Ring float round the hull of a moored sampling buoy. Fresh water and full sun for years; 40 a year, and one mould is available. Datum: the axis and the middle plane, z = 0.

- Displace at least 10 L; stay afloat when holed. Polystyrene beads are steamed inside it afterwards, and a spin-weld plug (19 mm spigot, 30 x 2 flange) closes it underneath at radius 200.
- Pass six 8 mm spacers at radius 147.5 (11 degrees, then every 60) and eight 8 mm tubes at radius 153 (18.5 degrees, then every 45).
- A hull rim bears on top at z = 42, out to radius 167. A sponge pad, radius 161 to 167, presses below at z = -42 with 500 N.
- Four M8 eye bolts at radius 258 (45 degrees, then every 90) grip 20 mm centred on z = 0, through 11.8 mm sleeves, with washers of 16 mm above and 24 below; 100 N each.
- At most 650 mm across.

A big hollow ring at forty a year, with one mould, suits rotational moulding. HDPE moulds well that way and takes the spin-welded plug. The shell is 4 mm thick and 550 mm across, and displaces about 12 L.

The bore is 307 mm, which clears the spacers by 2 mm, and still clears them if the float comes out 1% small. Eight flutes of 8 mm radius pass the tubes with 4 mm to spare and stop the float from turning. The bore opens by 0.8 mm on the radius toward each face, so both mould halves draw.

Flat rings at z = 42 and -42 take rim and pad. At each eye a pocket with 10 degrees of draft is sunk into both faces, which leaves the 20 mm web that the bolt grips. Pins in the mould form a closed tube through each web. It is drilled out to 12 mm for the sleeve, and the shell stays sealed. A small flat underneath seats the plug.

The part in build123d (millimetres):

```python
"""Float."""

from math import cos, hypot, radians, sin, sqrt, tan
from build123d import *

FLOAT_R = 275
FLOAT_BORE_R = 153.5  # clears the tie rods' spacers even if it is moulded 1% small
FLOAT_NOSE = 40
FLOAT_CROWN = 180
FLOAT_CREST_R = 200
FLOAT_SEAT = 42  # flat rings, clamped between hull rim and clamp ring
FLOAT_CORNER, FLOAT_DRAFT = 6, 0.8
FLOAT_WALL = 4
FLUTE_R, FLUTE_EDGE = 8, 8  # flutes in the bore pass the screw tubes with 4 to spare, and key the float on them
BUNG_AT, BUNG_D, BUNG_FLANGE, BUNG_SEAT = (FLOAT_CREST_R, 0), 19, (30, 2), 43.5  # filling hole in a flat on the underside
POCKET_AT = 272
POCKET_R = 42
POCKET_DRAFT = 10
POCKET_EDGE = 6
POCKET_ROOT = 3
WEB = 10  # half the thickness between two pockets
EYE_AT = 258
EYE_ANGLES = (45, 135, 225, 315)  # the eyes point up and down in turn
SLEEVE_D, TUBE_CORE = 12, 11  # each sleeve lies in a tube that is moulded through the web and drilled to size, so that the shell stays closed
DOME_SCREW_R = 153
RING_SCREWS = 8
RING_START = 18.5  # keeps them clear of the tie rods
UP = (Align.CENTER, Align.CENTER, Align.MIN)
DOWN = (Align.CENTER, Align.CENTER, Align.MAX)


def polar(r, angle, z=0):
    return (r * cos(radians(angle)), r * sin(radians(angle)), z)


def below(x, y, z=0):
    """A place on a face that looks down."""
    return Pos(x, y, z) * Rot(180, 0, 0)


def float_body(inset=0):
    """The float's outside, or the surface that lies so far inside it."""
    nose = Vector(FLOAT_R - FLOAT_NOSE, 0)
    crown = Vector(FLOAT_CREST_R, -sqrt((FLOAT_CROWN - FLOAT_NOSE) ** 2 - (nose.X - FLOAT_CREST_R) ** 2))
    blend = nose + (nose - crown).normalized() * (FLOAT_NOSE - inset)
    seat = FLOAT_SEAT - inset
    seat_end = crown.X - sqrt((FLOAT_CROWN - inset) ** 2 - (seat - crown.Y) ** 2)
    with BuildPart() as body:
        with BuildSketch(Plane.XZ):
            with BuildLine():
                ThreePointArc((blend.X, -blend.Y), (FLOAT_R - inset, 0), blend)
                for side in (1, -1):
                    RadiusArc((seat_end, side * seat), (blend.X, side * blend.Y), side * (FLOAT_CROWN - inset))
                Polyline((seat_end, seat), (0, seat), (0, -seat), (seat_end, -seat))
            make_face()
        revolve(axis=Axis.Z)
        with BuildPart(mode=Mode.PRIVATE) as bore:
            for z, draft in ((0, 0), (seat, FLOAT_DRAFT)):
                with BuildSketch(Plane.XY.offset(z)) as plan:
                    Circle(FLOAT_BORE_R + inset + draft)
                    with PolarLocations(DOME_SCREW_R, RING_SCREWS, RING_START):
                        Circle(FLUTE_R + inset + draft)
                    fillet([v for v in plan.vertices() if hypot(v.X, v.Y) < FLOAT_BORE_R + inset + draft + 0.01 and hypot(v.Y, v.X - FLOAT_BORE_R) > 3 * FLOAT_WALL], FLUTE_EDGE - inset - draft)
            loft(ruled=True)
            mirror(about=Plane.XY)
        add(bore.part, mode=Mode.SUBTRACT)
        fillet([e for f in body.faces().filter_by(Plane.XY) for e in f.inner_wires()[0].edges()], FLOAT_CORNER - inset)
        with BuildPart(mode=Mode.PRIVATE) as pocket:
            r = POCKET_R + inset * tan(radians(45 - POCKET_DRAFT / 2))
            with Locations((0, 0, WEB - inset)):
                Cone(r, r + 50 * tan(radians(POCKET_DRAFT)), 50, align=UP)
            fillet(pocket.edges().sort_by(Axis.Z)[0], POCKET_ROOT + inset)
        for side in (0, 180):
            with Locations(*[Pos(polar(POCKET_AT, a)) * Rot(0, 0, a) * Rot(side, 0, 0) for a in EYE_ANGLES]):
                add(pocket.part, mode=Mode.SUBTRACT)
        cut = [f for f in body.faces() if f.center().X ** 2 + f.center().Y ** 2 > 200**2 and f.bounding_box().diagonal < 200]
        edges = [e for f in cut for e in f.edges()]
        fillet([e for e in edges if sum(e.is_same(other) for other in edges) == 1], POCKET_EDGE - inset)
        with Locations(*[polar(EYE_AT, a) for a in EYE_ANGLES]):
            Hole(TUBE_CORE / 2 + inset)
        with Locations((*BUNG_AT, inset - BUNG_SEAT)):
            Cylinder(BUNG_FLANGE[0] / 2 + 1 + inset, FLOAT_WALL, align=DOWN, mode=Mode.SUBTRACT)
    return body.part


with BuildPart() as part:
    add(float_body())
    add(float_body(FLOAT_WALL), mode=Mode.SUBTRACT)
    with Locations(*[polar(EYE_AT, a) for a in EYE_ANGLES]):
        Hole(SLEEVE_D / 2)
    with Locations(below(*BUNG_AT, -BUNG_SEAT)):
        Hole(BUNG_D / 2, 2 * FLOAT_WALL)

result = part.part
```
